This is the rotating top of a drone's outer-rotor motor; it joins the magnet-carrying ring, the shaft and the propeller. Heights are from the motor's foot, on its axis. The steel ring is 94 mm outside and 91 mm inside, with its top face at 32.5 mm. The 12 mm shaft has a 15 mm collar from 41 to 43 mm, which holds the part down on the upper bearing's inner ring: 15.8 mm across, top face at 24 mm, reached through a 21 mm opening. Fixed windings rise to 29 mm. The 38 mm propeller hub sits at 43 mm, with four M3 screws on a 23 mm circle. It carries 130 N of lift and 4.6 N m at up to 4,500 rpm, and must let cooling air through. We build 800 a year.

Everything here must run true to one axis, so the bell is turned from a 6061 slug, and only its windows and holes are milled.

The 11.97 mm bore is a press fit on the shaft. A recess takes the shaft's collar, which holds the bell against lift. A 15.5 mm nose reaches down to 24 mm and touches only the bearing's inner ring. At the rim, a 90.95 mm spigot enters the steel ring by 2.5 mm and leaves a thin bond gap, while a lip rests on the ring's top.

The underside lies at 30 mm, 1 mm over the windings. Six windows between 20 and 40 mm radius open about three quarters of that band. The spokes are 7 mm wide and 6 mm deep; peak torque puts only 4,600 / 20 / 6 = 38 N on each. The 34 mm boss gives the propeller screws 13 mm of metal to be tapped.

The model, in FreeCAD:

```python
"""Motor bell."""

import math

import FreeCAD as App
import Part
from FreeCAD import Vector

LEAD_IN = 0.5


def sin(degrees):
    return math.sin(math.radians(degrees))


def cos(degrees):
    return math.cos(math.radians(degrees))


def polar(radius, degrees):
    return Vector(radius * cos(degrees), radius * sin(degrees), 0)


MOTOR_D = 94
MOTOR_H = 36
BOND = 0.05
VENTS = 6
SPOKE_W = 7
VENT_R = 3.5
BELL_VENT = (20, 40)
BEARING_W = 6
BEARING_Z = (3, 18)
BORE_TOP = BEARING_Z[1] + BEARING_W
RING_ID = 91
RING_TOP = 32.5
BELL_UNDER, BELL_EDGE, BELL_CROWN, BELL_NOSE = 30, 33.5, 86, 15.5
BOSS_D, BOSS_TOP, BELL_BORE = 34, 43, 11.97
COLLAR_ROOM = 16
COLLAR_H = 2
PROP_SCREWS = [polar(11.5, 45 + 90 * k) for k in range(4)]  # four M3 on a 23 circle


def half_section(*points):
    """The face of a turned piece, through (diameter, z) or (diameter, z, chamfer of that corner)."""
    spots, broken = [Vector(p[0] / 2, 0, p[1]) for p in points], []
    for k, (point, spot) in enumerate(zip(points, spots)):
        near = spots[k - 1], spots[(k + 1) % len(spots)]
        broken += [spot + (other - spot).normalize() * point[2] for other in near] if len(point) > 2 else [spot]
    return Part.Face(Part.makePolygon(broken + broken[:1]))


def vents(radii, height):
    """Cooling windows between spokes; one lies on -x."""
    inner, outer = radii
    a, b = [180 / VENTS - math.degrees(math.asin(SPOKE_W / 2 / r)) for r in radii]
    outline = Part.Wire([
        Part.Arc(polar(inner, a), polar(inner, 0), polar(inner, -a)).toShape(),
        Part.LineSegment(polar(inner, -a), polar(outer, -b)).toShape(),
        Part.Arc(polar(outer, -b), polar(outer, 0), polar(outer, b)).toShape(),
        Part.LineSegment(polar(outer, b), polar(inner, a)).toShape(),
    ])
    window = Part.Face(outline).extrude(Vector(0, 0, height))
    corners = [e for e in window.Edges if e.BoundBox.ZLength > height / 2]
    window = window.makeFillet(VENT_R, corners)
    return [window.rotated(Vector(0, 0, 0), Vector(0, 0, 1), 180 + 360 / VENTS * k) for k in range(VENTS)]


profile = half_section((BELL_BORE, BORE_TOP), (BELL_NOSE, BORE_TOP, 0.3), (BELL_NOSE, BELL_UNDER), (RING_ID - BOND, BELL_UNDER, LEAD_IN), (RING_ID - BOND, RING_TOP), (MOTOR_D, RING_TOP),
                       (MOTOR_D, BELL_EDGE), (BELL_CROWN, MOTOR_H), (BOSS_D, MOTOR_H), (BOSS_D, BOSS_TOP, 0.5), (COLLAR_ROOM, BOSS_TOP), (COLLAR_ROOM, BOSS_TOP - COLLAR_H),
                       (BELL_BORE, BOSS_TOP - COLLAR_H, LEAD_IN))
bell = profile.revolve(Vector(0, 0, 0), Vector(0, 0, 1), 360)
for window in vents(BELL_VENT, BOSS_TOP):
    bell = bell.cut(window)
for spot in PROP_SCREWS:
    bell = bell.cut(Part.makeCylinder(3 / 2, BOSS_TOP + 1, spot))

result = bell
Part.show(result)
```
